A motion sensor's dome stands out through the flat clear front of a wall light. This part holds the dome there, seals it and hides the sensor's surroundings. Datum: the dome's axis and the front's outer face.
- Dome: flange 26 mm across and 0.8 thick, its front 0.7 behind the face; then a skirt 22 mm across and 1.9 high, with the lens above. It is fitted from behind.
- Behind the dome, the lamp's fixed reflector: flat there, 1.8 mm behind the face, with a 19 mm hole for the sensor's view.
- An O-ring 22 × 1.5 goes round the skirt.
- The lens looks out up to 52 degrees off the axis, from a point 4.2 mm behind the flange's front.
- The front is 1.5 mm thick, with a 29 mm hole and a slot 3.2 wide and 1.5 deep at the top.
- Keep off the LEDs: they begin 17 mm below the axis, 17.4 mm to each side up to 3 mm below it, and 23.4 mm to each side higher up. The lamp's top edge is 22 mm above.
- IP44, full sun.

It is injection moulded in black, UV-stabilised PC-ABS and bonded into the front.

The LEDs leave a space that widens upwards, so the visible part is a trapezoid, 29.5 mm wide at the bottom and 39.5 at the top. It rises only 2.2 mm. The outermost line of sight passes a 23.4 mm opening well above that.

Behind it, a collar 28.8 mm across and 1.4 mm deep fits the hole. A 3 mm key sets it upright.

The dome goes in from behind. Its flange rests in a 26.4 mm seat, so it can't be pulled out forwards. The seat is open at the back: there the reflector stops the flange after 0.3 mm if the dome is pushed in. The O-ring sits in a bore of 24.4 mm round the 22 mm skirt. The gap is 1.2 mm for a 1.5 mm cord, a squeeze of 20%. The bore has a tapered lead-in, so the ring slides in without being cut, and a lip 1 mm thick closes it at the front.

The part in CadQuery (millimetres):

```python
"""Sensor surround. y is up and z outward; the dome's axis is at x = 0, y = 14.5, and the front's outer face at z = 10."""

import cadquery as cq

PLAY = 0.2
DEPTH = 10
COVER_T = 1.5
LEDGE_Z = DEPTH - COVER_T
SENSOR_Y = 14.5
DOME_D = 22
DOME_T, DOME_FLANGE, DOME_SKIRT = 0.8, 26, 1.9
RING_CORD, RING_SQUEEZE = 1.5, 0.3  # O-ring 22 x 1.5 round the dome's skirt
DOME_Z = LEDGE_Z + DOME_T
SURROUND_BASE = (39.5, 29.5, 34.5, -2.2)  # width at the top and bottom, y of the top and bottom
SURROUND_FACE = (34, 25, 30.6, 0.2)
SURROUND_T, SURROUND_HOLE, COLLAR_D = 2.2, 23.4, 28.8
COLLAR_KEY = 3


def trapezoid(top, bottom, y_top, y_bottom, radius):
    points = [(-bottom / 2, y_bottom), (bottom / 2, y_bottom), (top / 2, y_top), (-top / 2, y_top)]
    return cq.Sketch().polygon(points + points[:1]).vertices("<Y").fillet(radius).reset()


land, gland = 0.9, DOME_D / 2 + RING_CORD - RING_SQUEEZE
base = trapezoid(*SURROUND_BASE, 3)
face = trapezoid(*SURROUND_FACE, 1.5)

rim = cq.Workplane("XY", origin=(0, 0, DEPTH)).placeSketch(base).extrude(land)
slope = (
    cq.Workplane("XY", origin=(0, 0, DEPTH + land))
    .placeSketch(base, face.moved(cq.Location(cq.Vector(0, 0, SURROUND_T - land))))
    .loft()
)

# the surround's collar and its key
collar_z = LEDGE_Z + 0.1
collar = cq.Workplane("XY", origin=(0, SENSOR_Y, collar_z)).circle(COLLAR_D / 2).extrude(DEPTH - collar_z)
key = (
    cq.Workplane("XY", origin=(0, SENSOR_Y + COLLAR_D / 2, collar_z))
    .box(COLLAR_KEY, COLLAR_KEY, DEPTH - collar_z, centered=(True, True, False))
    .edges("|Z")
    .fillet(0.5)
)

# seats of the flange and the O-ring, with its lead-in
bore = (
    cq.Workplane("XZ", origin=(0, SENSOR_Y, 0))
    .polyline(
        [
            (0, LEDGE_Z),
            (DOME_FLANGE / 2 + PLAY, LEDGE_Z),
            (DOME_FLANGE / 2 + PLAY, DOME_Z),
            (gland + 0.35, DOME_Z),
            (gland, DOME_Z + 0.8),
            (gland, DOME_Z + DOME_SKIRT),
            (SURROUND_HOLE / 2, DOME_Z + DOME_SKIRT),
            (SURROUND_HOLE / 2, DEPTH + SURROUND_T),
            (0, DEPTH + SURROUND_T),
        ]
    )
    .close()
    .revolve(360, (0, 0, 0), (0, 1, 0))
)

result = rim.union(slope).union(collar).union(key).cut(bore)
```
